In a welding positioner, a bronze shoe rubs on a steel ring under the table and collects 400 A. This part joins the shoe to the plunger that pushes it up and carries the current away.

- Plunger below: a 32 mm brass stem with a flat shoulder and an M12 stud, 16 mm long. The stud's first 3 mm have no thread.
- Shoe above: 66 mm across, with a central recess 25 mm wide and 8 deep, and three M6 threads, 11.5 mm deep, on a 52 mm circle. M6 × 20 screws come from below.
- From the plunger's shoulder to the shoe's flat underside: 10 mm.
- A fixed sleeve ends 11.5 mm below the shoulder, and the plunger may dip by 5 mm.
- The shoe wears out, and must be changed without lifting the table off.
- Spring force: about 180 N. A nut in the sleeve's foot holds the spring, and a nylon screw through sleeve and nut, into a groove in the stem, keeps the plunger from turning.

Current has to cross this part from face to face, so it is brass, turned from bar, and its contact faces stay bare. It is a disc as wide as the shoe, 66 mm, and 10 mm thick.

Ten millimetres would leave only 7 mm of thread on the stud. A central boss, 24.8 mm across and 7 mm high, brings the M12 hole to 17 mm. The stud then ends inside it, and the thread holds over more than 11 mm. The boss also centres the shoe in its 25 mm recess, with 1 mm left above.

Three 6.6 mm holes take the shoe's screws, which reach 10 mm into the bronze. Their heads hang 6 mm below the disc, still 5.5 mm above the sleeve, so the plunger can dip as it must.

To change a shoe, the fitter first takes off the return lead and the nylon screw, then the nut and the spring. He holds the disc by its rim, unscrews the plunger from below, lowers it clear and draws carrier and shoe out sideways together.

The model, in build123d:

```python
"""Shoe carrier. To change the shoe in place, the plunger is unscrewed from below and the carrier comes out sideways."""

from math import cos, radians, sin
from build123d import *

LEAD_IN = 0.5
SLEEVE_PLAY = 0.2
STUD_D = 12
SHOE_D = 66
CARRIER_T = 10
SHOE_PCD, SHOE_CLOCK = 52, 45
CARRIER_BOSS_D = 25
CARRIER_BOSS_H = 7
CLEAR = {4: 4.5, 5: 5.5, 6: 6.6, 8: 9, 10: 11, 12: 13.5}
UP = (Align.CENTER, Align.CENTER, Align.MIN)


def polar(radius, angle):
    return radius * cos(radians(angle)), radius * sin(radians(angle))


def circle_of(diameter, count, start=0):
    return [polar(diameter / 2, start + k * 360 / count) for k in range(count)]


SHOE_SCREW_AT = circle_of(SHOE_PCD, 3, SHOE_CLOCK)

with BuildPart() as carrier:
    Cylinder(SHOE_D / 2, CARRIER_T, align=UP)
    chamfer(carrier.edges().filter_by(GeomType.CIRCLE), LEAD_IN)
    Cylinder((CARRIER_BOSS_D - SLEEVE_PLAY) / 2, CARRIER_T + CARRIER_BOSS_H, align=UP)
    chamfer(carrier.edges().sort_by(Axis.Z)[-1], LEAD_IN)
    Hole(STUD_D / 2)  # M12
    with Locations(SHOE_SCREW_AT):
        Hole(CLEAR[6] / 2)

result = carrier.part
```
